A backward-curved fan in a clean-air cabinet draws 487 m³/h from a flat tray above it. We need the ring that leads this air smoothly into the turning wheel.

Measure from the fan's axis and the tray's underside.

- Tray: 1.2 mm mild steel with a 164 mm hole on the axis. The ring is fixed against its underside.
- Wheel: the eye has a 152 mm bore, and its upper rim lies 12 mm below the tray. The ring has to reach into the eye, so that little air slips back between them. The fan hangs on rubber mounts and can sway, so keep 3 mm clear all round.
- The sheet directly under the tray has a 250 mm round mouth, and the ring must fit inside it.

The air is room air at 10 to 40 °C, filtered only by coarse foam. One per cabinet, 1,000 cabinets a year.

The shape is round, thin and flared, so I spin it from 0.8 mm DC01. At 1,000 a year a single former is enough, with no press dies to pay for. It starts as a shallow cup whose bottom is then cut out.

The throat is 144 mm inside and 145.6 mm outside. In the 152 mm eye that leaves (152 − 145.6)/2 = 3.2 mm all round for the fan to sway. The lower rim ends 13.7 mm below the tray, so it laps 1.7 mm into the eye.

The bell has a 10 mm radius on the air side and runs out at 144 + 20 = 164 mm, exactly at the edge of the tray's hole. Beyond that the flange continues flat to 196 mm. This gives a 16 mm band for spot welds and stays 27 mm inside the surrounding mouth.

The bottom is cut at 143 mm, where the air moves at 0.135/0.0161 = 8.4 m/s. The ring is powder-coated after welding.

The model, in OpenSCAD:

```openscad
// Inlet ring. Z runs up the fan's axis; the tray's underside is at z = RING_H.

$fn = 360;

RING_THROAT = 144;
RING_CUT = 143;
RING_BELL = 10;
RING_D = 196;
RING_H = 14;
RING_T = 0.8;

eps = 0.01;
arc_steps = 24;

function arc(centre, r, from, to) =
    [for (i = [0 : arc_steps])
        let (a = from + (to - from) * i / arc_steps)
        centre + r * [cos(a), sin(a)]];

function reversed(points) = [for (i = [len(points) - 1 : -1 : 0]) points[i]];

// The inlet ring's air side, from the axis to the flange's rim, before its bottom is cut out.
// depth goes from the air side into the wall.
function ring_profile(depth = 0) =
    let (r = RING_THROAT / 2)
    concat(
        [[0, RING_T - depth]],
        arc([r - 2 * RING_T, 3 * RING_T], 2 * RING_T + depth, -90, 0),
        arc([r + RING_BELL, RING_H - RING_BELL], RING_BELL - depth, 180, 90),
        [[RING_D / 2, RING_H - depth]]
    );

module ring() {
    rotate_extrude()
        difference() {
            polygon(concat(ring_profile(), reversed(ring_profile(RING_T))));
            translate([-eps, -eps])
                square([RING_CUT / 2 + eps, RING_H + 2 * eps]);
        }
}

ring();
```
